Design the body of a centrifuge's lid lock. The datum is where the striker's vertical axis crosses the bolt's, which runs to the right. The steel deck above has its underside at +20 mm.

The striker has an 18 mm head and a 5 mm tip that reaches -29 mm. The bolt's bush is 10 mm outside and 20 mm long, and the bolt's 15 mm collar must stop 33 mm out. A 20 mm spring follows, then a solenoid with an M24 x 1.5 thread, seated at 71 mm.

Two M10 x 1 switches point up. Their noses are 8 mm long, and a pressed button stands 11 mm above the seat. The striker presses one at -29 mm, the bolt the other at -10 mm, 39.5 mm out.

No finger may reach the striker's switch; spills drain left. The lid pulls the bolt up with 92 N. Free depth: 27 mm behind, 31 in front. 300 yearly.

Bolt, solenoid and switches must stay in line with the striker, so one block holds them all. I mill it from sawn aluminium 6061-T6, 95 x 40 x 60 mm, and anodise it.

A 24 mm pocket gives the striker's head 3 mm all round. At -22 mm it narrows to an 8 mm hole, which lets the tip through to the switch. From -27 mm down the hole is 9 mm wide, the tapping size for the switch's thread, and a 4 mm drain leaves it there to the left, level with the top of the switch's nose.

The narrow part keeps fingers out: the free button lies 5 mm down, which is what ISO 13857 asks for behind a round opening of 8 mm. With 9 mm all the way it would ask for 20 mm, 15 more than there are. The switch's thread ends 10 mm above its seat, so that the tap has 3 mm to run out below the narrow part.

The buttons set the switch seats: -29 - 11 = -40 mm and -10 - 11 = -21 mm. The underside is stepped to suit.

The 10 mm bush bore ends in a shoulder at 33 mm, which stops the bolt's collar. Beyond it the bore is 22.5 mm: it clears the spring and is the tapping size for the solenoid's thread.

Two M4 threads in the top hold the block to the deck. The lid's pull presses it upward, so they don't carry that load.

CAD program (OpenSCAD, mm):

```openscad
// Lock block.

$fn = 96;
eps = 0.01;

THICK = 2;
DECK = 283;
BOLT_Z = DECK - 22;
COLLAR_X = 33;
CAM_X = 39.5;
CAM_D = 20;
BUSH_D = 10;
STRIKER_BORE = 24;
BLOCK_FROM = -24;
BLOCK_TO = 71;
BLOCK_W = 40;
BLOCK_H = 60;
POCKET_DEEP = 42;
STEP_X = 20;
DRAIN_D = 4;
SPRING_BORE = 22.5;
SWITCH_NOSE = 8;
OVERTRAVEL = 3;
BLOCK_SCREWS = [[-16, 14], [28, -14]];
BLOCK_TOP = DECK - THICK - BOLT_Z;
BUTTON_TOP = SWITCH_NOSE + OVERTRAVEL;
// the seats of lid switch and bolt switch
BLOCK_FOOT = BLOCK_TOP - BLOCK_H;
BLOCK_STEP = -CAM_D / 2 - BUTTON_TOP;

PITCH = 0.7;  // M4

SOLENOID_THREAD = [24, 1.5, 13];  // diameter, pitch, depth
SWITCH_THREAD = [10, 1];          // diameter, pitch
SWITCH_TAP = 13;                  // bolt switch, right into the spring's bore
LID_SWITCH_TAP = [10, 13];        // tapped, drilled
TIP_BORE = 8;                     // for the striker's tip, but not a finger
BLOCK_TAP = [10, 12];             // tapped, drilled

module rod(d, z0, z1) {
    translate([0, 0, z0]) cylinder(d = d, h = z1 - z0);
}

// Tapped hole that goes down from the origin.
module tapped(d, depth, drilled = 0, pitch = 0) {
    rod(d, -depth, eps);
    if (drilled > 0) rod(d - pitch, -drilled, eps);
}

module body() {
    difference() {
        translate([BLOCK_FROM, -BLOCK_W / 2, BLOCK_FOOT])
            cube([BLOCK_TO - BLOCK_FROM, BLOCK_W, BLOCK_H]);
        translate([STEP_X, -BLOCK_W / 2 - eps, BLOCK_FOOT - eps])
            cube([BLOCK_TO - STEP_X + eps, BLOCK_W + 2 * eps, BLOCK_STEP - BLOCK_FOOT + eps]);
    }
}

difference() {
    body();

    rod(STRIKER_BORE, BLOCK_TOP - POCKET_DEEP, BLOCK_TOP + eps);
    // the lid switch's free button lies 5 down this hole, which the striker's tip enters and a finger doesn't
    rod(TIP_BORE, BLOCK_FOOT - eps, 0);
    translate([0, 0, BLOCK_FOOT]) rotate([180, 0, 0])
        tapped(SWITCH_THREAD[0], LID_SWITCH_TAP[0], LID_SWITCH_TAP[1], SWITCH_THREAD[1]);
    translate([CAM_X, 0, BLOCK_STEP]) rotate([180, 0, 0])
        tapped(SWITCH_THREAD[0], SWITCH_TAP);

    // drain
    translate([0, 0, BLOCK_FOOT + SWITCH_NOSE + DRAIN_D / 2])
        rotate([0, 90, 0]) rod(DRAIN_D, BLOCK_FROM - eps, 0);

    // bolt, spring and solenoid, along x
    rotate([0, 90, 0]) {
        rod(BUSH_D, 0, COLLAR_X + eps);
        rod(SPRING_BORE, COLLAR_X, BLOCK_TO + eps);
        rod(SOLENOID_THREAD[0], BLOCK_TO - SOLENOID_THREAD[2], BLOCK_TO + eps);
    }

    for (p = BLOCK_SCREWS)
        translate([p[0], p[1], BLOCK_TOP]) tapped(4, BLOCK_TAP[0], BLOCK_TAP[1], PITCH);
}
```
